A sewer crawler's camera is guarded by a round-bar hoop, and this bracket holds the hoop's right end to the nose. The datum is the lower of two M6 threads in the upright nose face; the other is 21 above it. The hoop's end has a flat top 21.85 below the datum, with M5 threads 27 outboard, 60 and 79 ahead.

The hoop's tip is 228 ahead; half the crawler's weight may rest on it, 61 N for this side. An opening in the nose starts 13 inboard and must stay free. From 43.5 ahead, the camera head rolls with a radius of 60 about an axis 54 inboard and 1 above the datum. It scrapes along wet concrete. 200 a year.

Upright face to flat hoop end is one right-angle bend, so I cut the bracket from 6.35 mm 304 plate and fold it once, with a 9.5 mm inside radius, 1.5 times the thickness. The edge of the lower 6.6 mm hole is only 2.7 mm from the bend, and folding would pull it out of round, so this hole is drilled after the fold.

The upright leg is 28 wide and starts right at the nose opening's edge. From there the foot has to move outboard, round the rolling head. Its inner edge runs out at 45° and passes the head with about 3 mm to spare. It ends in a tongue 16 wide over the hoop.

The tongue is weakest at the first 5.5 mm hole, 168 mm behind the hoop's tip: 61 x 168 = 10,250 N mm on 10.5 x 6.35² / 6 = 70.6 mm³, 145 MPa. It yields at about 90 N for this side, so it guards the camera but is no handle.

CAD program (OpenSCAD, mm):

```openscad
/*
Right bracket.

x points to the crawler's left, y to its tail, z up. The datum, the lower M6 thread in the nose face, is at (-54, -223, -6).
*/

$fn = 96;
eps = 0.01;

M5_CLEARANCE = 5.5;
M6_CLEARANCE = 6.6;
NOSE_Y = -223;
BRACKET_SCREWS = [[54, 15], [54, -6]];
BRACKET_T = 6.35;
BRACKET_X = [41, 69];
BRACKET_TOP = 25;
BRACKET_Z = -21.5;
BRACKET_BEND = 9.5; // the least radius for this plate
HOOP_R = 81;
HOOP_LAP_Y = -309;
HOOP_SCREWS_Y = [-283, -302];

TONGUE_X = [HOOP_R - 8, HOOP_R + 8];
BRACKET_FOOT = [
    [BRACKET_X[1], NOSE_Y - BRACKET_T - BRACKET_BEND],
    [TONGUE_X[1], -252, 6],
    [TONGUE_X[1], HOOP_LAP_Y, 3],
    [TONGUE_X[0], HOOP_LAP_Y, 3],
    [TONGUE_X[0], -277, 8],
    [BRACKET_X[0], -245, 6]
]; // the inner edge clears the rolling head

t = BRACKET_T;
r = BRACKET_BEND;

function xy(c) = [c[0], c[1]];
function unit(v) = v / norm(v);

// The arc of radius r that rounds corner p between its neighbours a and b.
function arc(a, p, b, r) =
    let (
        u = unit(a - p),
        v = unit(b - p),
        half = acos(u * v) / 2,
        centre = p + unit(u + v) * r / sin(half),
        from = p + u * r / tan(half) - centre,
        start = atan2(from[1], from[0]),
        sweep = sign(cross(v, u)) * (180 - 2 * half),
        n = ceil($fn * abs(sweep) / 360)
    )
    [for (i = [0:n]) centre + r * [cos(start + sweep * i / n), sin(start + sweep * i / n)]];

// A polygon; a third number rounds that corner.
module shape(corners) {
    n = len(corners);
    polygon([
        for (i = [0:n - 1])
            let (c = corners[i])
            each len(c) > 2
                ? arc(xy(corners[(i + n - 1) % n]), xy(c), xy(corners[(i + 1) % n]), c[2])
                : [c]
    ]);
}

module bent_plate() {
    translate([BRACKET_X[0], 0, 0])
        rotate([90, 0, 90])
            linear_extrude(height = TONGUE_X[1] - BRACKET_X[0])
                shape([
                    [NOSE_Y, BRACKET_TOP],
                    [NOSE_Y, BRACKET_Z - t, r + t],
                    [HOOP_LAP_Y, BRACKET_Z - t],
                    [HOOP_LAP_Y, BRACKET_Z],
                    [NOSE_Y - t, BRACKET_Z, r],
                    [NOSE_Y - t, BRACKET_TOP]
                ]);
}

module plan_outline() {
    linear_extrude(height = 100, center = true)
        shape(concat([[BRACKET_X[0], NOSE_Y], [BRACKET_X[1], NOSE_Y]], BRACKET_FOOT));
}

module front_outline() {
    rotate([90, 0, 0])
        linear_extrude(height = 400)
            shape([
                [BRACKET_X[0], -40],
                [100, -40],
                [100, -10],
                [BRACKET_X[1], -10],
                [BRACKET_X[1], BRACKET_TOP, 4],
                [BRACKET_X[0], BRACKET_TOP, 4]
            ]);
}

mirror([1, 0, 0])
    difference() {
        intersection() {
            bent_plate();
            plan_outline();
            front_outline();
        }

        for (c = BRACKET_SCREWS)
            translate([c[0], NOSE_Y + eps, c[1]])
                rotate([90, 0, 0])
                    cylinder(d = M6_CLEARANCE, h = t + 2 * eps);

        for (y = HOOP_SCREWS_Y)
            translate([HOOP_R, y, BRACKET_Z - t - eps])
                cylinder(d = M5_CLEARANCE, h = t + 2 * eps);
    }
```
